When a robot's brake pin stops a toothed disc, the motor may still be turning, so the disc is clamped on the shaft between two of these parts and must slip at about 1 N m. The shaft is 24.95 mm across, with a keyway 2 mm wide whose floor lies 11.3 mm from the axis; the steel disc has a 25.2 mm bore and a plain hub 32.6 mm across, and a spring presses the stack with 175 N. Each part must turn with the shaft and may be up to 1 mm thick. It runs dry, slips only in an emergency, and 800 a year are needed.

Dry slip against steel calls for a metal that doesn't seize on it, so I take phosphor bronze. The part is flat, 0.8 mm thick, and laser cut.

It is a washer of 32 mm outside and 25.2 mm inside, so its whole face lies on the disc's hub. The mean radius of contact is 14.3 mm. Two faces under 175 N with a friction of 0.2 give 2 x 0.2 x 175 x 0.0143 = 1.0 N m. The pressure is 175 / 305 mm2 = 0.6 MPa.

A tab 1.8 mm wide reaches into the keyway and stops 0.2 mm above its floor. Each plate passes half the torque, about 42 N at the tab. On roughly 0.8 mm2 of contact that is 53 MPa, which the bronze bears. Tumbling takes off the burrs that would score the disc.

The model, in OpenSCAD:

```openscad
// Large clutch plate. One on each side of the brake disc, with its tab in the shaft's keyway.

$fn = 96;

eps = 0.01;

// ISO 773
key_width = 2;
key_sunk = 1.2;

clutch_plate = 0.8;
clutch_face = 3.5;

rear = 25;

module clutch_sketch() {
    difference() {
        circle(rear / 2 + clutch_face);
        circle(rear / 2 + 0.1);
    }
    translate([rear / 2 - key_sunk + 0.2, -(key_width - 0.2) / 2])
        square([2, key_width - 0.2]);
}

thickness = clutch_plate;

linear_extrude(thickness)
    clutch_sketch();
```
